We need 20,000 covers a year to close the rear of a servo motor over its encoder and to anchor the 6 mm feedback lead. From the joint face, z = 0, the encoder reaches back to z = -18 and its wires loop out to 26 mm radius; the housing in front offers a spigot 54.96 mm across and 3.5 mm long with an O-ring on it, and M2.5 threads at x ±27, y ±17, while 38 mm is free behind the joint. The lead enters along x at z = -11.5 with a grommet flange 12.8 mm across and 2 mm thick, a ferrule flange 10.4 mm across and 0.6 mm thick that must take any tug, and a clamp with two M2.5 screws 20 mm apart; the cover sees water jets, 90 °C and parcel knocks.

A sheet cup would be lighter, but it has no thickness for the grommet seat and clamp threads. A die-casting in A380 forms cup, lugs and lead pad together, and only the joint, holes and pad are machined.

The cup is 58.4 mm across and 20.5 mm long. Its 1.7 mm floor leaves 0.8 mm behind the encoder. The wall is 1.7 mm at the mouth, where the bore is turned to 55 mm for the spigot, and draft thickens it toward the floor. A lead-in at the mouth eases it over the O-ring.

Lugs 3.5 mm thick reach out to the four screws. On the pad a stepped seat, 14 mm and then 10.6 mm across, takes grommet and ferrule; the hole beyond is only 9 mm, so the ferrule cannot be pushed in, and the clamp holds it against a tug. The clamp's holes are blind, which keeps them out of the sealed room.

The part in build123d (millimetres):

```python
"""Encoder cover."""

import math
from functools import cache
from build123d import *

BODY = 60
NOTCH = 10                      # kept free beyond the lugs in y, for the screws that mount the motor
EDGE_R = 2
DRAFT, SLIM_DRAFT, CORE_DRAFT = 1, 0.7, 2
STOCK = 0.5                     # left on castings for machining
LEAD_IN = 0.3
FLANGE_D = 80
BORE_D = 55
SPIGOT_BORE = 51.4
SPIGOT_L = 3.5
HOUSING_L = 44
COVER_L, COVER_D, COVER_EDGE_R, COVER_FLOOR = 20.5, 58.4, 1, 1.7
COVER_LUG_T = 3.5
COVER_SCREW_AT = (27, 17)
PAD_X, PAD_W = 31, 28
FEEDBACK_EXIT_Z, FEEDBACK_PAD_L = -11.5, 19.5
EXIT_D = 9
EXIT_SEAT_D = 14
EXIT_SEAT_DEPTH = 1.6
FERRULE_FLANGE_D = 10.4
FERRULE_FLANGE_T = 0.6
EXIT_SEATS = [(EXIT_SEAT_D, EXIT_SEAT_DEPTH), (FERRULE_FLANGE_D + 0.2, EXIT_SEAT_DEPTH + FERRULE_FLANGE_T)]  # diameter and depth
CLAMP_PITCH = 20
CLAMP_TAP = 4.2
M2_5 = (2.7, 2.05, 0.45)


def slope(length, angle):
    return length * math.tan(math.radians(angle))


def corners(x, y):
    return [(sx * x, sy * y) for sx in (1, -1) for sy in (1, -1)]


def half_section(*points):
    """Sketch of (radius, z) points, to be revolved about z; a third number rounds that corner."""
    with BuildSketch(Plane.XZ) as section:
        Polygon(*[p[:2] for p in points], align=None)
        for r, z, corner in (p for p in points if len(p) == 3):
            fillet(section.vertices().sort_by_distance((r, z, 0))[0], corner)
    return section.sketch


def exit_face(z):
    """Plane on a lead pad, at the lead's axis; its x runs across the motor."""
    return Plane(origin=(PAD_X, 0, z), x_dir=(0, 1, 0), z_dir=(1, 0, 0))


def pad_section(z):
    with BuildSketch(Plane.XY.offset(z)) as section:
        with Locations((PAD_X + 1.5 * STOCK, 0)):
            RectangleRounded(PAD_W / 2, PAD_W, 1, align=(Align.MAX, Align.CENTER))
    return section.sketch


def lead_exit(z):
    """What is milled and drilled for a lead: pad face, seats for grommet and ferrule, and two blind holes for the clamp."""
    with BuildPart() as cut:
        with BuildSketch(exit_face(z)):
            Rectangle(PAD_W + 2, 2 * BODY)
        extrude(amount=4 * STOCK)
        for seat, depth in EXIT_SEATS:
            with BuildSketch(exit_face(z)):
                Circle(seat / 2)
            extrude(amount=-depth)
        with BuildSketch(exit_face(z)):
            Circle(EXIT_D / 2)
        extrude(amount=SPIGOT_BORE / 2 - PAD_X - 2)
        with BuildSketch(exit_face(z)):
            with GridLocations(CLAMP_PITCH, 1, 2, 1):
                Circle(2.5 / 2)
        extrude(amount=-CLAMP_TAP)
    return cut.part


COVER_SEAT = [(BORE_D / 2 + LEAD_IN, 0), (BORE_D / 2, -LEAD_IN), (BORE_D / 2, -SPIGOT_L - STOCK)]


@cache
def cover_casting():
    shrunk = 2 * slope(HOUSING_L + STOCK, SLIM_DRAFT)
    with BuildPart() as casting:
        with BuildSketch(Plane.XY.offset(STOCK)):
            Circle(COVER_D / 2)
        extrude(amount=-COVER_L - STOCK, taper=DRAFT)
        fillet(casting.edges().sort_by(Axis.Z)[0], COVER_EDGE_R)
        with BuildSketch(Plane.XY.offset(STOCK)):
            RectangleRounded(BODY - shrunk, BODY - 2 * NOTCH - shrunk, EDGE_R)
        extrude(amount=-COVER_LUG_T - STOCK, taper=DRAFT)
        extrude(pad_section(STOCK), amount=-FEEDBACK_PAD_L - STOCK, taper=DRAFT)
        with BuildSketch(Plane.XY.offset(STOCK)):
            Circle(BORE_D / 2 - 0.4)
        extrude(amount=COVER_FLOOR - COVER_L - STOCK, taper=CORE_DRAFT, mode=Mode.SUBTRACT)
        fillet(casting.edges().filter_by_position(Axis.Z, COVER_FLOOR - COVER_L - 0.01, COVER_FLOOR - COVER_L + 0.01), COVER_EDGE_R)
    return casting.part


with BuildPart() as cover:
    add(cover_casting())
    revolve(half_section((0, 1), (FLANGE_D, 1), (FLANGE_D, 0), *COVER_SEAT, (0, COVER_SEAT[-1][1])), Axis.Z, mode=Mode.SUBTRACT)
    add(lead_exit(FEEDBACK_EXIT_Z), mode=Mode.SUBTRACT)
    with Locations(corners(*COVER_SCREW_AT)):
        Hole(M2_5[0] / 2)

result = cover.part
```
